We need the coil former for a small flyback transformer, 40,000 a year. It carries windings and core, and stands on a circuit board.

Datum: the board's surface under the core's middle, with y along the coil.
- Core: two ETD 29 halves. Centre leg 9.5 mm in diameter, round window 22.7 in diameter and 22 long, outside 29.8 wide and 9.5 high.
- Coil: 17 long and 3.7 deep, with 0.9 free at each end for leads of up to 0.6.
- Board: holes of 1.0 for pins. Six for the bus side at y -12.7, pitch 5.08, centred on x 0; two for the safe side at y 12.7, x -23.5 and -28.5.
- Height available: 26.

The bus side carries up to 707 V, and the core counts as part of it. Safe pins stay 8 mm away from both. Leads are wrapped on the pins and soldered, so the pins must stay put when hot. The material must not feed a fire.

Soldering heats the pins in their seats, so I mould the bobbin in glass-filled PBT V0 round its eight pins, each held over 3 mm.

The tube has a 10 mm bore for the 9.5 leg and is 11.8 outside. Cheeks of 1.1 mm stand 18.8 apart, which is the 17 mm coil and its two margins. At 21.6 in diameter and 21 over all, they clear the core's window by about 0.5 mm all round.

Two rails, 3 mm high, carry the pins. The safe side's rail runs on as an outrigger to x -31. Its nearer pin then stands 23.1 - 14.9 = 8.2 mm sideways from the core, and farther still in a straight line.

The tube's axis is 13 mm up. Four narrow posts on each rail bear the core's halves at 8.25 mm, above the leads. They stand midway between the pins' places, with at least 3.3 mm between posts for the wrapped wire. Four notches in the bus side's cheek let leads through to their pins.

CAD program (CadQuery, mm):

```python
"""Bobbin."""

import math
import cadquery as cq

DRAFT = 0.5
ROOT_R = 0.8
TRANSFORMER_AXIS = 13
ETD_WIDTH = 29.8
ETD_LEG = 9.5
BOBBIN_BORE, BOBBIN_TUBE, BOBBIN_FLANGE, BOBBIN_LENGTH, BOBBIN_CHEEK = 10, 11.8, 21.6, 21, 1.1
BOBBIN_PIN = 0.8
BOBBIN_PITCH = 5.08
BOBBIN_ROW = 12.7
BOBBIN_RAIL = (BOBBIN_LENGTH / 2, 14.5)
BOBBIN_FOOT = 3
BOBBIN_XS = [BOBBIN_PITCH * (k - 2.5) for k in range(6)]
SAFE_XS, OUTRIGGER_X = (-23.5, -28.5), -31  # the safe side's two pins stand on an outrigger, over 8 from the core and the other windings
BOBBIN_PINS = [(x, -BOBBIN_ROW) for x in BOBBIN_XS] + [(x, BOBBIN_ROW) for x in SAFE_XS]
LEAD_NOTCH = (2.6, 4.6)
CHEEK_FOOT = (17, 7)
CORE_REST = 1.8

end = BOBBIN_LENGTH / 2
root = end - BOBBIN_CHEEK + 0.1
lean = math.tan(math.radians(DRAFT))
rail_width = BOBBIN_RAIL[1] - BOBBIN_RAIL[0]
rail_y = sum(BOBBIN_RAIL) / 2


def is_root(edge):
    """Whether the edge is a root of what stands on the rails."""
    x, y, z = edge.Center().toTuple()
    if abs(z - BOBBIN_FOOT) > 0.005:
        return False
    if abs(abs(y) - rail_y) < 0.1:  # the sides of the core rests
        return abs(x) < ETD_WIDTH / 2 - 1
    if abs(abs(y) - end) > 0.01 or abs(x) > CHEEK_FOOT[0] / 2:
        return False
    return y > 0 or all(abs(x - notch) > LEAD_NOTCH[0] / 2 for notch in BOBBIN_XS[1:-1])


# the cheeks, with the winding space between them
part = (
    cq.Workplane("XZ", origin=(0, 0, TRANSFORMER_AXIS))
    .circle(BOBBIN_FLANGE / 2)
    .extrude(end, both=True)
    .union(cq.Workplane("XY").box(CHEEK_FOOT[0], BOBBIN_LENGTH, CHEEK_FOOT[1], centered=(True, True, False)))
)
inner = end - BOBBIN_CHEEK
outer = inner + TRANSFORMER_AXIS * lean
winding = (
    cq.Workplane("YZ")
    .polyline([
        (-outer, 0),
        (outer, 0),
        (inner, TRANSFORMER_AXIS),
        (outer, 2 * TRANSFORMER_AXIS),
        (-outer, 2 * TRANSFORMER_AXIS),
        (-inner, TRANSFORMER_AXIS),
    ])
    .close()
    .extrude(BOBBIN_FLANGE, both=True)
)
part = part.cut(winding)

# the tube
tube_r = BOBBIN_TUBE / 2
tube = (
    cq.Workplane("XY", origin=(0, 0, TRANSFORMER_AXIS))
    .moveTo(0, -end)
    .lineTo(tube_r + 1, -root)
    .lineTo(tube_r + ROOT_R, -root)
    .tangentArcPoint((tube_r, -root + ROOT_R), relative=False)
    .lineTo(tube_r, root - ROOT_R)
    .tangentArcPoint((tube_r + ROOT_R, root), relative=False)
    .lineTo(tube_r + 1, root)
    .lineTo(0, end)
    .close()
    .revolve(360, (0, 0, 0), (0, 1, 0))
)
part = part.union(tube)

# the rails and the outrigger
rails = (
    cq.Workplane("XY")
    .pushPoints([(0, -rail_y), (0, rail_y)])
    .rect(ETD_WIDTH, rail_width)
    .extrude(BOBBIN_FOOT)
)
outrigger = (
    cq.Workplane("XY")
    .center(OUTRIGGER_X / 2, rail_y)
    .rect(-OUTRIGGER_X, rail_width)
    .extrude(BOBBIN_FOOT)
)
part = part.union(rails).union(outrigger)

# the core rests
rest_bottom, rest_top = 1, TRANSFORMER_AXIS - ETD_LEG / 2
core_rests = (
    cq.Workplane("XZ", origin=(0, -end, 0))
    .pushPoints([(BOBBIN_PITCH * k, (rest_bottom + rest_top) / 2) for k in (-2, -1, 1, 2)])
    .rect(CORE_REST, rest_top - rest_bottom)
    .extrude(rail_width, taper=DRAFT)
)
part = part.union(core_rests).union(core_rests.mirror("XZ"))

# the bore, which widens to both ends
bore_r = BOBBIN_BORE / 2
bore = (
    cq.Workplane("XY", origin=(0, 0, TRANSFORMER_AXIS))
    .polyline([
        (0, -end),
        (bore_r + end * lean, -end),
        (bore_r, 0),
        (bore_r + end * lean, end),
        (0, end),
    ])
    .close()
    .revolve(360, (0, 0, 0), (0, 1, 0))
)
part = part.cut(bore)

# the bus side's leads pass their cheek here
notches = (
    cq.Workplane("XY")
    .pushPoints([(x, -end / 2) for x in BOBBIN_XS[1:-1]])
    .rect(LEAD_NOTCH[0], end)
    .extrude(LEAD_NOTCH[1])
)
part = part.cut(notches)

part = part.edges().filter(is_root).fillet(0.3)

pins = cq.Workplane("XY").pushPoints(BOBBIN_PINS).circle(BOBBIN_PIN / 2).extrude(BOBBIN_FOOT)
result = part.cut(pins)
```
